Users of our robot run their own hoses along the forearm and want somewhere to tie them. Give them a small fixed anchor beside the rear motors.

It mounts on an upright oblong cast boss with two M8 threads, one 48 mm below the other. The boss is about 22 mm wide at its face, which stands 12 mm off the painted casting. Measured from the upper thread, you may go 20 mm up, 140 down, 25 forward and 35 to the rear. Cable ties have to pass behind it below the boss.

Take 50 N of pull at the far end, in any direction. Hands come near it, in a dusty hall. One per robot makes 400 a year.

A flat strip does this job, since the boss already holds it 12 mm off the casting and leaves room for ties behind. I cut it by laser from 3 mm DC01, tumble the edges for the hands near it, and powder coat it.

Two 9 mm holes, 48 mm apart, take the M8 screws. The strip is 26 mm wide, a little more than the boss. Below the boss it steps 9 mm to the rear and runs on as a tail to 128 mm under the upper screw. Ties go round that tail. If its edges ran straight to the end, a downward pull could slide a tie off, so the last 8 mm of the tail are 4 mm wider on each side, 34 mm in all, which stays within the room allowed.

A pull of 50 N at the tip, square to the sheet, bends it at the lower screw with 50 x 80 = 4,000 N mm. Over the 17 x 3 mm of steel beside the hole that is 157 MPa at most, about where the softest DC01 begins to yield: a harder pull bends the strip. The four corners at its ends are rounded 4 mm, and the two at the top of the wider end 2 mm, which leaves a ledge for the tie.

The part in CadQuery (millimetres):

```python
"""Rear tie plate, drawn lying with its boss side on z = 0. From the upper screw, x points to the robot's rear and y up."""

import cadquery as cq

CLEAR = {3: 3.4, 4: 4.5, 5: 5.5, 6: 6.6, 8: 9, 10: 11, 12: 13.5, 16: 17.5, 20: 22}
BRACKET_HOLES = [[(16, 42), (16, 12), (-16, -2)], [(206, 62), (206, 14)]]

SERVICE_THICK = 3
# corners (a, b); a third number rounds that corner
TIE_PLATES = [[(-12, 12, 4), (-12, -33, 3), (-43, -33, 4), (-43, -56, 3), (-80, -56, 4), (-80, -106, 4), (8, -106, 4), (8, -44, 0), (12, -40, 0), (12, 12, 4)],
              [(-13, 13, 4), (-13, -62, 3), (-4, -70, 0), (-4, -120, 0), (-8, -120, 2), (-8, -128, 4), (26, -128, 4), (26, -120, 2), (22, -120, 0), (22, -70, 0),
               (13, -62, 3), (13, 13, 4)]]  # the rear plate's tail is wider at its end, which keeps the ties on

points = TIE_PLATES[1]
holes = BRACKET_HOLES[1]
upper = holes[0]
thick = SERVICE_THICK

plate = cq.Workplane("XY").polyline([(x, y) for x, y, r in points]).close().extrude(thick)

for x, y, r in points:
    if r:
        plate = plate.edges(cq.selectors.NearestToPointSelector((x, y, thick / 2))).fillet(r)

result = (
    plate.faces(">Z")
    .workplane(origin=(0, 0, thick))
    .pushPoints([(x - upper[0], z - upper[1]) for x, z in holes])
    .hole(CLEAR[8])
)
```
